A robot's turning head swings through a full circle, and this lever, thrown over by a dog on the head, ends that travel in both directions. It turns on a fixed 29.92 mm pin that stands 30.2 mm above a flat seat and carries a 34 mm washer. The swivel axis is 385 mm from the pin. The dog is 43 mm wide, sweeps radii of 179 to 255 mm about that axis, and starts 2 mm above the seat; a round skirt of 201 mm radius turns inside it. Two urethane pads, 70 mm long and 0 to 30 mm above the seat, are centred 71 mm from the pin. Each face lies 22.5 mm outside a line through the pin at 21° to either side. The dog presses with 21 kN, 131 mm from the pin. A crash brings 2.7 kJ, which the lever should absorb before the base breaks. It works in coolant mist; 1,500 are needed a year.

The lever has two duties: stay elastic at 21 kN, and bend rather than break in a crash. That calls for a ductile steel, so I mill it from S355 and leave it unhardened.

The bar is 44 mm wide, which leaves 0.5 mm between its sides and the pads at 21°, and 30 mm thick, the full height of the pads and 0.2 mm less than the pin. With the pad as fulcrum the bending stress is 21,400 × 60 / (30 × 44² / 6) = 133 MPa. It folds fully at about 345 × 14,520 / 60 = 83 kN. Whether it absorbs the full 2.7 kJ must be tried.

It reaches 179 mm from the pin, so its tip overlaps the dog and clears the skirt by about 5 mm. Round the 30 mm bore the bar widens to a 56 mm eye, which leaves 13 mm of wall beside the pin. The outline is flat and constant in height, so one profile cut and one bore make it.

CAD program (CadQuery, mm):

```python
"""Stop lever."""

import cadquery as cq

LEAD_IN = 0.8

LEVER_L = 179
LEVER_W = 44
LEVER_T = 30
LEVER_EYE = 28
PIVOT_D = 30
LEVER_SIDE = ((-LEVER_EYE, LEVER_EYE), (18, LEVER_EYE), (30, LEVER_W / 2), (LEVER_L, LEVER_W / 2))
LEVER_OUTLINE = (*((x, -y) for x, y in LEVER_SIDE), *LEVER_SIDE[::-1])

lever = (
    cq.Workplane("XY")
    .polyline(LEVER_OUTLINE)
    .close()
    .extrude(LEVER_T)
)

# rounded corners: the shoulders, the eye and the tip
lever = lever.edges("|Z").filter(lambda e: 0 < e.Center().x < LEVER_L - 1).fillet(12)
lever = lever.edges("|Z and <X").fillet(24)
lever = lever.edges("|Z and >X").fillet(4)

# pivot bore
lever = (
    lever.faces(">Z")
    .workplane(origin=(0, 0, LEVER_T))
    .cskHole(PIVOT_D, PIVOT_D + 2 * LEAD_IN, 90)
)

result = lever
```
